Each camera housing on the robot's tilting head hangs from a stub that plugs into a hollow shaft and can be pulled out for service. Distances run outward from the head's middle.

The shaft has an 18 mm bore, ends at 99 mm, and has a cable window that reaches out to 22 mm. On top, a 3 mm pin stands in the bore at 26 mm, and M5 set screws enter at 34 and 42 mm. A fixed seal cap around the shaft ends at 98 mm, so nothing of ours may reach inside 98.5 mm there. The housing's face is at 104 mm, with a 20 mm pilot hole 6 mm deep and four M4 threads on a 44 mm circle. A 4 mm cable runs through. The joint must keep water out. Worst load is 275 N across the camera, at 163 mm. We need 200 a year.

A flanged hollow pin does all of this. It is turned from 303 stainless, with shank, groove and bore in one chucking so that they run true.

The shank is 76 mm long and reaches in to 23 mm, just short of the window. A slot 3.1 mm wide, open at the tip, drops over the pin and sets the camera's angle. A flat 1.2 mm deep takes the set screws, so their marks cannot jam the shank in its bore. An O-ring groove at 84 mm seals it.

The 60 x 5 mm flange fills the gap between shaft end and housing. Its M4 holes are countersunk, because the seal cap is only 1 mm away. A 4 mm pilot centres the housing, and the 11 mm bore passes the cable. The O-ring does not guard the face between flange and housing: bed that face in liquid gasket, and put thread locker on the four screws, whose threads pierce the housing's wall.

The groove is the weakest section: 275 x 0.079 = 22 N m there gives about 77 MPa.

CAD program (CadQuery, mm):

```python
"""Trunnion. Plugs into the tilt shaft up to its flange. z is measured from the head's middle; x is up."""

import cadquery as cq

SLIP = 0.04
CAMERA_Y, TRUNNION_D = 163, 60
TILT_BORE = 18
TILT_SET_Y = (34, 42)
TRUNNION_T, TRUNNION_PCD, TRUNNION_BORE, TRUNNION_TIP, TRUNNION_PILOT, TRUNNION_FLAT, TRUNNION_PILOT_L = 5, 44, 11, 23, 20, 1.2, 4
CLOCK_SLOT = (3.1, 11, 4.2)
O_RING_Y = 84
O_RING_GROOVE = (15.6, 2)
OCTAGON = 118
CLEAR = {2.5: 2.9, 3: 3.4, 4: 4.5, 5: 5.5, 6: 6.6, 8: 9, 10: 11}
SUNK = 2.24  # ISO 10642: head over thread
DOWN = (0, 0, -1)
AHEAD = (1, 0, 0)


def chamfered(profile):
    """The (r, z) corners of a turned profile; a third number breaks that corner."""
    points = []
    for k, p in enumerate(profile):
        here = cq.Vector(*p[:2])
        if len(p) == 2:
            points.append(p)
        else:
            points += [(here + (cq.Vector(*q[:2]) - here).normalized() * p[2]).toTuple()[:2] for q in (profile[k - 1], profile[(k + 1) % len(profile)])]
    return points


TRUNNION_FACE = CAMERA_Y - OCTAGON / 2
TILT_SHAFT_END = TRUNNION_FACE - TRUNNION_T
TRUNNION_FLAT_AT = (TILT_SET_Y[0] - 4, TILT_SET_Y[1] + 4)
O_RING_AT = (O_RING_Y - O_RING_GROOVE[1] / 2, O_RING_Y + O_RING_GROOVE[1] / 2)
TRUNNION_PROFILE = [
    (TRUNNION_BORE / 2, TRUNNION_TIP, 0.5), ((TILT_BORE - SLIP / 2) / 2, TRUNNION_TIP, 0.8), ((TILT_BORE - SLIP / 2) / 2, TILT_SHAFT_END), (TRUNNION_D / 2, TILT_SHAFT_END, 0.5), (TRUNNION_D / 2, TRUNNION_FACE),
    ((TRUNNION_PILOT - 2 * SLIP) / 2, TRUNNION_FACE), ((TRUNNION_PILOT - 2 * SLIP) / 2, TRUNNION_FACE + TRUNNION_PILOT_L, 0.5), (TRUNNION_BORE / 2, TRUNNION_FACE + TRUNNION_PILOT_L, 0.5),
]

(start, end), (low, high), root = TRUNNION_FLAT_AT, O_RING_AT, O_RING_GROOVE[0]
slot_width, slot_length, slot_depth = CLOCK_SLOT

groove = cq.Workplane("XY", origin=(0, 0, low)).circle(TILT_BORE).circle(root / 2).extrude(high - low)
seat = cq.Workplane("YZ", origin=(TILT_BORE / 2, 0, TRUNNION_TIP)).slot2D(slot_length, slot_width, 90).extrude(-slot_depth)
# flat for the set screws
flat = cq.Workplane("YZ", origin=(TILT_BORE / 2, 0, (start + end) / 2)).rect(TILT_BORE, end - start).extrude(-TRUNNION_FLAT)
underside = cq.Workplane(cq.Plane(origin=(0, 0, TILT_SHAFT_END), xDir=AHEAD, normal=DOWN))

trunnion = (
    cq.Workplane("XZ")
    .polyline(chamfered(TRUNNION_PROFILE))
    .close()
    .revolve(360, (0, 0, 0), (0, 1, 0))
    .cut(groove)
    .cut(seat)
    .cut(flat)
    .copyWorkplane(underside)
    .polarArray(TRUNNION_PCD / 2, 45, 360, 4)
    .cskHole(CLEAR[4], SUNK * 4, 90, depth=TRUNNION_T)
)

result = trunnion
```
